The wrist of our prosthetic hand needs a two-part collar that fairs the palm into the forearm socket. Yours is the palm-side half. It also clamps down the tongue of the palm cover. It sees knocks but no grip load.

Take x and z from the wrist stud's axis (z toward the palm side) and y from the wrist face.
- Socket end, y 0: oval, 55 wide and 40.5 high.
- Palm end, y 34.5: x −33 to 37, top at z 16.5.
- The frame's neck starts at y 26.5: x −27 to 29.5, top at z 12.5, upper corners 6 mm radius. The cover's tongue, 30 mm wide, lies flush in the middle of that top. Toward the wrist it narrows to a boss 34 x 28 mm, whose face is at y 10.
- The stud's hexagon collar, 18 mm across flats, stands on that face.
- The other half meets yours at z 4.5, except across the end wall within x ±21, where the seam is at z −1.
- Two M3 cheese-head screws at x ±11, y 30.5 run through into nuts in the other half.

We build ten hands a year.

This half is a fairing and a clamp, so a printed PLA shell with a 3.3 mm wall is enough. It is printed along the wrist's axis in 0.1 mm layers, which keeps the visible oval smooth.

The inside clears neck and boss by 0.2 mm. That gap would let the screws bend the shell, so a 7 mm pad round each screw fills it and bears directly on the cover's tongue. The heads sit in 6.4 mm counterbores with 1.9 mm of plastic between head and tongue, which sinks them about flush.

Round the stud, a 24 x 22 mm oval opening clears the collar's 20.8 mm corners. It runs inward as a short tube with a 3.3 mm wall, down to the boss's face, so a push on the end wall goes into the frame. The seam faces stand back 0.1 mm, leaving 0.2 mm between the halves. The end rim is rounded 0.6 mm.

CAD program (build123d, mm):

```python
"""Upper cuff. x and y are the brief's; z starts 20 below the stud's axis, so it is the brief's z plus 20."""

import functools
import math
from build123d import *

FAR = 60  # a cut that runs right through the hand
PRINT_PLAY = 0.2
CUFF = [(0, -27.5, 27.5, 0, 20, 40.5, 40.5, 40.5, 0, 2, 2),
        (12, -27.5, 27.5, 0.5, 20, 40, 40, 40, 0, 2, 2),
        (20, -29, 29.5, 1.5, 22, 38.5, 38.5, 38.5, 0, 2.3, 2.2),
        (28, -31.5, 34.5, 3.5, 24.5, 36.5, 36, 36.5, 0, 4, 2.6),
        (34.5, -33, 37, 4.5, 25, 36.5, 36, 36.5, 0, 5, 2.7)]
CRESTS, DIP_SPAN = (0, 0.65), (0.36, 0.72)  # shares of the half width over which the top rises to each side of its middle, and dips again on the +x side (by 0 in the cuff)
CUFF_L = CUFF[-1][0]
WRIST_Z = 20
PARTING = 24.5
WALL = 3.3
NECK_START, NECK_X, NECK_Z, NECK_R = 26.5, (-27, 29.5), (9.5, 32.5), (10, 6)  # corners below and above
CUFF_OPENING, CUFF_RIM_R, SEAM_STEP_X, SEAM_STEP_Z = (24, 22), 0.6, 21, 19
CUFF_SCREWS, CUFF_SCREW_Y, CUFF_SCREW_SEAT, COUNTERBORE_D = (-11, 11), 30.5, 34.4, 6.4
CUFF_PAD_D = 7
M3_CLEAR = 3.4
STUD_WALL = (10, 20)
STUD_BOSS = (34, 28, 13), (52, 25, 8)  # width, height and corner at the collar and at the neck


def turned(point, angle):
    c, s = math.cos(math.radians(angle)), math.sin(math.radians(angle))
    return point[0] * c - point[1] * s, point[0] * s + point[1] * c


def eased(rows, count):
    """Rows at even steps, on curves that pass through the given ones and never overshoot them."""
    steps = [math.dist(a, b) for a, b in zip(rows, rows[1:])]
    rates = [[(v - u) / h for u, v in zip(a, b)] for a, b, h in zip(rows, rows[1:], steps)]
    slopes = [rates[0], *([2 * p * q / (p + q) if p * q > 0 else 0 for p, q in zip(a, b)] for a, b in zip(rates, rates[1:])), rates[-1]]
    out = []
    for i in range(count):
        s, k = i * sum(steps) / (count - 1), 0
        while k < len(steps) - 1 and s > steps[k]:
            s, k = s - steps[k], k + 1
        t, h = s / steps[k], steps[k]
        out.append([(1 + 2 * t) * (1 - t) ** 2 * a + t * (1 - t) ** 2 * h * p + t * t * (3 - 2 * t) * b + t * t * (t - 1) * h * q
                    for a, b, p, q in zip(rows[k], rows[k + 1], slopes[k], slopes[k + 1])])
    return out


def oval(upper, lower, count):
    """Points round a unit oval; a fullness of 2 gives a circle, 6 nearly a square."""
    points = []
    for k in range(count):
        c, s = turned((1, 0), 360 * (k - 0.5) / count)
        n = upper if s > 0 else lower
        r = (abs(c) ** n + abs(s) ** n) ** (-1 / n)
        points.append((r * c, r * s))
    return points


def lofted(outlines):
    wires = []
    for outline in outlines:
        p, half = [Vector(q) for q in outline], len(outline) // 2
        out, back = (p[1] - p[-1]) / 2, (p[half + 1] - p[half - 1]) / 2
        halves = (p[:half + 1], [out, back]), (p[half:] + p[:1], [back, out])
        wires.append(Wire([Edge.make_spline(q, ways, parameters=list(range(half + 1)), scale=False) for q, ways in halves]))
    return Solid.make_loft(wires)


def hand_body(rows, inset=0.0):
    """The cuff as one solid, that far under its surface."""
    def ramp(a, span):
        return math.sin(min(max(a - span[0], 0) / (span[1] - span[0]), 1) * math.pi / 2) ** 2
    outlines = []
    for y, left, right, back, widest, heel, hollow, ball, dip, upper, lower in eased(rows, 2 * len(rows) - 2):
        points = []
        for a, b in oval(upper, lower, 32):
            top = hollow + ((ball if a > 0 else heel) - hollow) * ramp(abs(a), CRESTS) - dip * ramp(a, DIP_SPAN)
            height = top - widest if b > 0 else widest - back
            points.append(((left + right) / 2 + a * ((right - left) / 2 - inset), y, widest + b * (height - inset)))
        outlines.append(points)
    return lofted(outlines)


def block(x, y, z):
    """A box between two values on each axis."""
    (x0, x1), (y0, y1), (z0, z1) = sorted(x), sorted(y), sorted(z)
    return Solid.make_box(x1 - x0, y1 - y0, z1 - z0, Plane((x0, y0, z0)))


def rod(d, start, end):
    way = Vector(end) - Vector(start)
    return Solid.make_cylinder(d / 2, way.length, Plane(Vector(start), z_dir=way))


def both(half):
    return -half, half


def neck(play=0.0, end=CUFF_L + 1):
    """The spigot on which the cuff sits."""
    with BuildPart() as spigot:
        with BuildSketch(Plane.XZ.offset(play - NECK_START)) as section:
            with Locations((sum(NECK_X) / 2, sum(NECK_Z) / 2)):
                Rectangle(NECK_X[1] - NECK_X[0] + 2 * play, NECK_Z[1] - NECK_Z[0] + 2 * play)
            for side, radius in zip((0, -1), NECK_R):
                fillet(section.vertices().group_by(Axis.Y)[side], radius + play)
        extrude(amount=NECK_START - play - end)
    return spigot.part


def wrist_oval(size, start, end, more=0.0):
    """An oval prism on the stud's axis, that much larger all round."""
    with BuildPart() as prism:
        with BuildSketch(Plane.XZ.offset(-start)):
            with Locations((0, WRIST_Z)):
                Ellipse(size[0] / 2 + more, size[1] / 2 + more)
        extrude(amount=start - end)
    return prism.part


def stud_boss(play=0.0):
    """It widens from the stud's collar to the neck's shoulders."""
    with BuildPart() as boss:
        for y, (width, height, radius) in zip((STUD_WALL[0], NECK_START), STUD_BOSS):
            with BuildSketch(Plane.XZ.offset(-y)):
                with Locations((0, WRIST_Z)):
                    RectangleRounded(width + 2 * play, height + 2 * play, radius + play)
        loft(ruled=True)
    return boss.part


@functools.cache
def cuff():
    with BuildPart(mode=Mode.PRIVATE) as room:
        add(hand_body(CUFF, WALL))
        add(block(both(FAR), (WALL, NECK_START - 2), (0, FAR)), mode=Mode.INTERSECT)
    with BuildPart() as shell:
        add(hand_body(CUFF))
        fillet(shell.faces().sort_by(Axis.Y)[0].edges(), CUFF_RIM_R)
        add(room.part, mode=Mode.SUBTRACT)
        add(wrist_oval(CUFF_OPENING, 1, STUD_WALL[0], WALL))
        add(wrist_oval(CUFF_OPENING, 0, STUD_WALL[0]), mode=Mode.SUBTRACT)
        add(stud_boss(PRINT_PLAY), mode=Mode.SUBTRACT)
        add(neck(PRINT_PLAY), mode=Mode.SUBTRACT)
        for x in CUFF_SCREWS:
            for z, out in zip(NECK_Z, both(0.5)):  # pads, through which the screws clamp the neck
                add(rod(CUFF_PAD_D, (x, CUFF_SCREW_Y, z), (x, CUFF_SCREW_Y, z + out)))
            add(rod(M3_CLEAR, (x, CUFF_SCREW_Y, 0), (x, CUFF_SCREW_Y, FAR)), mode=Mode.SUBTRACT)
    return shell.part


def above_seam(gap):
    """All that lies above the cuff's stepped seam."""
    return block(both(FAR), (-1, FAR), (PARTING + gap, FAR)).fuse(block(both(SEAM_STEP_X - gap), (-1, STUD_WALL[0] + 1), (SEAM_STEP_Z + gap, FAR)))


with BuildPart() as half:
    add(cuff())
    add(above_seam(PRINT_PLAY / 2), mode=Mode.INTERSECT)
    for x in CUFF_SCREWS:
        add(rod(COUNTERBORE_D, (x, CUFF_SCREW_Y, CUFF_SCREW_SEAT), (x, CUFF_SCREW_Y, FAR)), mode=Mode.SUBTRACT)

result = half.part
```
